When a patrol robot parks at its dock, a plastic block slides out of its side and meets two sprung fingers. Each finger needs a metal face to press on: this part. Sizes are from the middle of its place on the block.
- Current: 7 A at 29.2 V, for hours, several times a day, outdoors in damp air.
- Finger: 12 wide and 5 high. It lands up to 10 off sideways and 4 off in height.
- The block's face is 44 wide. The second contact, of the other pole, is centred 32 above or below, and the two must stay well apart. Midway between them lies the steel head, 11.2 across, of the M5 screw that holds the block.
- The block offers two holes for M3 screws, 14 either side, and between them a slot 19 × 12 for the lead.
- The lead ends in an M4 ring lug, 8 across, with its crimp barrel standing 8 to one side.
- Yearly need: 400.

The finger's reach sets the face: 6 + 10 = 16 sideways and 2.5 + 4 = 6.5 in height. A plate of 38 × 16 covers both and leaves 32 - 16 = 16 between the poles. The M5 screw's head takes up 11.2 of that, so the plastic is (16 - 11.2) / 2 = 2.4 wide on either side of it. At 29.2 V, damp and dirty plastic needs less than 2, so this is enough even if the screw touches earth.

Copper carries the current with ease, at 7 / (16 × 3) = 0.15 A/mm², and nickel plating keeps the face from tarnishing. It is milled from flat bar, with corners of R3.

All three screws are countersunk, so the finger finds no edge to catch on. The M4 head is about 2.5 deep, which a 2 mm plate could not hold; hence 3 mm. That middle screw clamps the lug straight onto the plate's back, so no current has to pass through the plastic or the fixing screws. It sits 2.5 off centre, which brings lug and barrel together to the middle of the slot. The finger is wider than its head and always touches copper.

CAD program (build123d, mm):

```python
"""Charge contact. The dock's sprung fingers bear on it. The middle screw clamps the lead's lug straight onto its back."""

from build123d import *

ADD = Mode.ADD
X, Y, Z = Vector(1, 0, 0), Vector(0, 1, 0), Vector(0, 0, 1)


def grid(us, vs):
    return [(u, v) for u in us for v in vs]


def both(u):
    return (-u, u)


CONTACT_T = 3
TERMINAL_AT = (-2.5, 0)
CONTACT_SCREWS = grid(both(14), [0])
CLEAR = {3: 3.4, 4: 4.5, 5: 5.5, 6: 6.6, 8: 9}


def rect(u0, u1, v0, v1, radius=0):
    with BuildSketch() as sketch:
        with Locations(((u0 + u1) / 2, (v0 + v1) / 2)):
            Rectangle(abs(u1 - u0), abs(v1 - v0))
        if radius:
            fillet(sketch.vertices(), radius)
    return sketch.sketch


def on_plane(plane, sketch, start, end, mode=ADD, taper=0):
    """Extrudes a sketch between two heights over a plane."""
    return extrude(plane.offset(start) * sketch, amount=end - start, dir=plane.z_dir, taper=taper, mode=mode)


def along_z(sketch, start, end, mode=ADD, taper=0):
    return on_plane(Plane.XY, sketch, start, end, mode, taper)


def facing(point, way=Z, x_dir=None):
    """A place whose z points the given way."""
    way = Vector(way)
    return Plane(point, x_dir=x_dir or (Y if abs(way.X) > 0.5 else X), z_dir=way).location


def countersunk(places, d, depth):
    with Locations(*places):
        CounterSinkHole(CLEAR[d] / 2, 1.12 * d, depth, 90)


def level(points, z, way=Z):
    return [facing((x, y, z), way) for x, y in points]


with BuildPart() as plate:
    along_z(rect(*both(19), *both(8), 3), 0, CONTACT_T)
    countersunk(level(CONTACT_SCREWS, CONTACT_T), 3, CONTACT_T)
    countersunk(level([TERMINAL_AT], CONTACT_T), 4, CONTACT_T)

result = plate.part
```
